Between the two wheel housings of a band saw, the rising blade runs close beside the column. Design the cover that keeps hands and boards away from it. The blade is an endless loop and has to be slid in from the front without removing the cover.

Measure right from the column's side face, back from its front face, and up from the floor. The blade runs 6.5 to 7 mm to the right. The widest, 19 mm, lies 28.5 to 47.5 mm back. A stiffener on the column has its front face 60 mm back and stands out 17 mm. The lower housing's top is at 943 mm; the upper housing's underside starts at 1,379 mm and rises 5 degrees to the right.

The cutting blade runs 363 mm to the right, and 300 mm must stay free beside it. Boards will knock against the cover. Yearly need: 1,500.

A closed tube would guard the blade best, but an endless blade could never get into it. The cover is therefore a channel with one narrow slit, laser-cut from 1.5 mm S235, bent twice, welded to the frame and powder-coated with it.

Its front lip ends 4 mm from the column. The blade goes in edgewise through this gap and then moves right onto the wheels. In its running place it lies 2.5 mm beyond the lip's edge, so the lip covers it.

The side wall stands 17 mm from the column, level with the stiffener. That leaves 8.5 mm beside the blade and 346 mm of throat. The back flange lies against the stiffener's front and reaches the column. No torch gets to that inner corner through the 4 mm gap, so the channel is welded from outside, in stitches along the groove where its rear bend meets the stiffener's right-hand corner. A 19 mm blade has 25 mm free before it and 11 mm behind.

The channel is 436 mm long; its square end leaves at most 1.5 mm under the sloping housing.

The model, in build123d:

```python
"""Blade channel. The origin lies on the floor, 160 mm right of the column's side face and 130 mm behind its front face."""

from math import radians, sin, tan
from build123d import *

FRONT = -130
COLUMN_X = -160
HEAD_LOW = 1379
DECK_Z = 943
THROAT_X, CHANNEL_BACK = -143, -70
DOOR_T = 1.5


def across(axis, a, b):
    """Sketch plane of a feature from a to b along an axis: x takes (y, z), y takes (x, z), z takes (x, y)."""
    if isinstance(axis, Plane):
        return axis.offset(a)
    return {"x": Plane.YZ.offset(a), "y": Plane.XZ.offset(-b), "z": Plane.XY.offset(a)}[axis]


def outline(plane, corners):
    """A closed sketch through corners (u, v) or (u, v, radius)."""
    points, ends = [Vector(c[0], c[1]) for c in corners], []
    with BuildSketch(plane, mode=Mode.PRIVATE) as sketch:
        with BuildLine():
            for k, (corner, p) in enumerate(zip(corners, points)):
                r = corner[2] if len(corner) > 2 else 0
                back, on = (points[k - 1] - p).normalized(), (points[(k + 1) % len(points)] - p).normalized()
                half = radians(back.get_angle(on)) / 2
                ends.append((p + back * (r / tan(half)), p + on * (r / tan(half))))
                if r:
                    ThreePointArc(ends[k][0], p + (back + on).normalized() * (r / sin(half) - r), ends[k][1])
            for k in range(len(ends)):
                if (ends[k - 1][1] - ends[k][0]).length > 1e-6:
                    Line(ends[k - 1][1], ends[k][0])
        make_face()
    return sketch.sketch


def prism(axis, corners, a, b, mode=Mode.ADD):
    plane = across(axis, a, b)
    extrude(outline(plane, corners), b - a, dir=plane.z_dir, mode=mode)


def folded(path, t, r=None):
    """Section of a sheet that lies left of a path, bent with inside radius r (t, or the corner's own)."""
    points, near, far = [Vector(c[0], c[1]) for c in path], [], []
    ways = [(q - p).normalized() for p, q in zip(points, points[1:])]
    for k, p in enumerate(points):
        a, b = ways[max(k - 1, 0)], ways[min(k, len(ways) - 1)]
        q = p + Vector(-a.Y - b.Y, a.X + b.X) * (t / (1 + a.dot(b)))
        inside, hand = path[k][2] if len(path[k]) > 2 else r or t, a.cross(b).Z
        radii = (0, 0) if abs(hand) < 1e-9 else (inside + t, inside) if hand > 0 else (inside, inside + t)
        near.append((p.X, p.Y, radii[0]))
        far.append((q.X, q.Y, radii[1]))
    return near + far[::-1]


with BuildPart() as p:
    prism("z", folded([(COLUMN_X + 4, FRONT + 2), (THROAT_X, FRONT + 2), (THROAT_X, CHANNEL_BACK), (COLUMN_X, CHANNEL_BACK)], DOOR_T), DECK_Z, HEAD_LOW)

result = p.part
```
